This piece closes the underside of a patrol robot's steel frame, and holds a removable plate that carries the motor drivers.

Datum: x forward from the drive axle, y from the centre line, z from the top of the two low rails.

- The rails cover y 170 to 200 on both sides. A cross tube at the same height covers x 190 to 220.
- Posts 30 mm square stand on the rails at x 85, y ±185.
- The driver plate comes up from below against z 0. Its units pass through, and take up x 44 to 184, y ±123.
- Four M5 screws hold that plate from below, at x 40 and 128, y ±138.
- At the back, a lip at x −47 to −44 ends 1 mm below z 0, and is to be covered.
- Plate and units weigh 1.6 kg; allow three times that for shocks.
- Road spray from below. 100 a year.

I need a flat cover with a large opening that can be welded to the frame, so it is 2 mm S235 sheet, laser cut and coated with the frame.

It measures 256 × 356 mm. That laps 8 mm onto each rail and 18 mm onto the cross tube, enough for a fillet weld along the edge. The rear edge lies at x −48 and so covers the lip. Notches 40 mm long and 9 mm deep leave 5 mm fore and aft of each post, which keeps the sheet clear of the posts' own welds. On the inner side they leave only 1 mm, and end at y ±169: the rails begin at ±170, so 5 mm there too would open a slot of 5 × 40 mm beside each post to the spray. The post's weld is ground flush on that side before the sheet goes in, and a weld along the notch's inner edge shuts the last 1 mm.

The opening is 146 × 250 mm with 8 mm corners. The units pass with 3 mm to spare fore and aft, and 2 mm at each side.

Shocks pull on the four screws with about 47 N in all, which is little. But 2 mm of sheet gives M5 only two and a half threads, so four 6.4 mm holes take pressed-in clinch nuts.

The model, in CadQuery:

```python
"""Floor."""

import cadquery as cq

SIDES = (1, -1)
CLINCH = {3: (4.2, 6.3), 4: (5.4, 7.9), 5: (6.4, 8.7)}  # shank, body
TUBE = 30
RAIL_Y = 185
NOSE_TUBE_X = 205
POST_X = (85, -125)
FLOOR_T = 2
FLOOR_BACK = -48
FLOOR_FRONT = NOSE_TUBE_X + 3
BAY_X = 114
BAY = (146, 250)
BELLY_SCREWS = [(x, s * 138) for x in (40, 128) for s in SIDES]

posts = (
    cq.Workplane("XY")
    .pushPoints([(POST_X[0], s * RAIL_Y) for s in SIDES])
    .rect(TUBE + 10, TUBE + 2)
    .extrude(FLOOR_T)
    .edges("|Z")
    .fillet(4)
)  # the 1 mm gap inside each post is welded shut
bay = cq.Workplane("XY").center(BAY_X, 0).rect(*BAY).extrude(FLOOR_T).edges("|Z").fillet(8)
screws = cq.Workplane("XY").pushPoints(BELLY_SCREWS).circle(CLINCH[5][0] / 2).extrude(FLOOR_T)

floor = (
    cq.Workplane("XY")
    .center((FLOOR_FRONT + FLOOR_BACK) / 2, 0)
    .rect(FLOOR_FRONT - FLOOR_BACK, 2 * RAIL_Y - 14)
    .extrude(FLOOR_T)
    .cut(posts)
    .cut(bay)
    .cut(screws)
)

result = floor
```
